We need a cover that keeps chips and mist out of the drive of a deburring holder turning at 15,000 rpm. Lengths run forward from the front face of the housing's 32 mm collar, which the cover abuts. The housing has a 29.55 mm barrel to 22 mm, with a 28 x 1 O-ring in a groove of 28 mm root diameter at its rear end. An M28 x 1 thread follows from 24 to 31 mm, then a 21 mm tube to 45 mm. A second O-ring, 21 x 1, must seal on that tube. Between 3 and 19 mm the ends of a cross pin slide past, 14.3 mm from the axis. The cover may be 36 mm across and must not pass the tube's end. It comes off by hand for cleaning, should be light, and must be green. Make 1,500 a year.

Low mass and a lasting green point to anodised aluminium, and a round cover is quickly turned from 6061-T6 bar.

The outside is 32 mm, flush with the collar. The 29.6 mm bore runs 23 mm deep, centres on the barrel and clears the pin by 0.5 mm. That leaves a wall of 1.2 mm. An M28 x 1 thread follows, with a 2 mm relief at its end for the threading tool.

The front lip has a 21.2 mm bore and a groove of 22.6 mm diameter, so the 1 mm O-ring has 0.8 mm of room and is squeezed by 20%. A 30 degree lead at the rear mouth eases the cover over the other O-ring.

Three round grooves, 0.4 mm deep, give the fingers a grip for pulling only. They lie around the thread and its relief, where the wall is thicker than over the barrel. But the cover must first be unscrewed, and against turning the grooves give no hold, so on them alone oily fingers would slip. A straight knurl of 1 mm pitch, 0.35 mm deep, therefore runs between the outer grooves, from 24.5 to 32.5 mm. It is rolled before the cover is bored, on a band turned to about 31.75 mm, so that its crests rise to 32 mm. The cover is 36.5 mm long.

CAD program (CadQuery, mm):

```python
"""Sleeve."""

from math import radians, tan
import cadquery as cq

edge_break = 0.3
shank_l = 44
collar_d, collar_l = 32, 10
tube_d = 21
mouth_d = 29.6
pilot_l = 22
gland_l = 1.4
gland_depth = 0.8
spigot_thread = 28
spigot_thread_l = 7
spigot_neck_l = 2
sleeve_at = shank_l + collar_l
spigot_at = sleeve_at + pilot_l
spigot_thread_at = spigot_at + spigot_neck_l
tube_at = spigot_thread_at + spigot_thread_l
sleeve_d, sleeve_l, sleeve_chamfer = collar_d, 36.5, 2
grooves, groove_first, groove_pitch, groove_r, groove_depth = 3, 24.5, 4, 0.5, 0.4
knurl_teeth, knurl_depth = 100, 0.35  # 1 mm pitch, rolled before boring; shallower than the grooves, so that it runs out in them
mouth_l = pilot_l + 1  # runs over barrel and O-ring
sleeve_relief_d, sleeve_relief_l = 28.5, 2
lip_bore, lip_land = 21.2, 1.1  # an O-ring in the lip seals on the tube
seal_lead_l, seal_lead_angle = 0.4, 30
sleeve_thread_end = tube_at - sleeve_at
lip_gland = sleeve_l - lip_land - gland_l

relief_end = sleeve_thread_end + sleeve_relief_l
gland_r = tube_d / 2 + gland_depth

# Half section: up the outside, down the bore
sleeve = (
    cq.Workplane("XZ")
    .polyline([
        (mouth_d / 2 + seal_lead_l * tan(radians(seal_lead_angle)), 0),
        (sleeve_d / 2 - edge_break, 0),
        (sleeve_d / 2, edge_break),
        (sleeve_d / 2, sleeve_l - sleeve_chamfer),
        (sleeve_d / 2 - sleeve_chamfer, sleeve_l),
        (lip_bore / 2, sleeve_l),
        (lip_bore / 2, lip_gland + gland_l),
        (gland_r, lip_gland + gland_l),
        (gland_r, lip_gland),
        (lip_bore / 2, lip_gland),
        (lip_bore / 2, relief_end + edge_break),
        (lip_bore / 2 + edge_break, relief_end),
        (sleeve_relief_d / 2, relief_end),
        (sleeve_relief_d / 2, sleeve_thread_end),
        (spigot_thread / 2, sleeve_thread_end),
        (spigot_thread / 2, mouth_l),
        (mouth_d / 2, mouth_l),
        (mouth_d / 2, seal_lead_l),
    ])
    .close()
    .revolve(360, (0, 0, 0), (0, 1, 0))
)

# Grip grooves
grip = (
    cq.Workplane("XZ")
    .pushPoints([(sleeve_d / 2 - groove_depth + groove_r, groove_first + k * groove_pitch) for k in range(grooves)])
    .circle(groove_r)
    .revolve(360, (0, 0, 0), (0, 1, 0))
)

# Straight knurl for unscrewing, from the first groove to the last
knurl = (
    cq.Workplane("XY")
    .workplane(offset=groove_first)
    .polarArray(sleeve_d / 2, 180 / knurl_teeth, 360, knurl_teeth)
    .polygon(4, 2 * knurl_depth)
    .extrude((grooves - 1) * groove_pitch)
)

result = sleeve.cut(grip).cut(knurl)
```
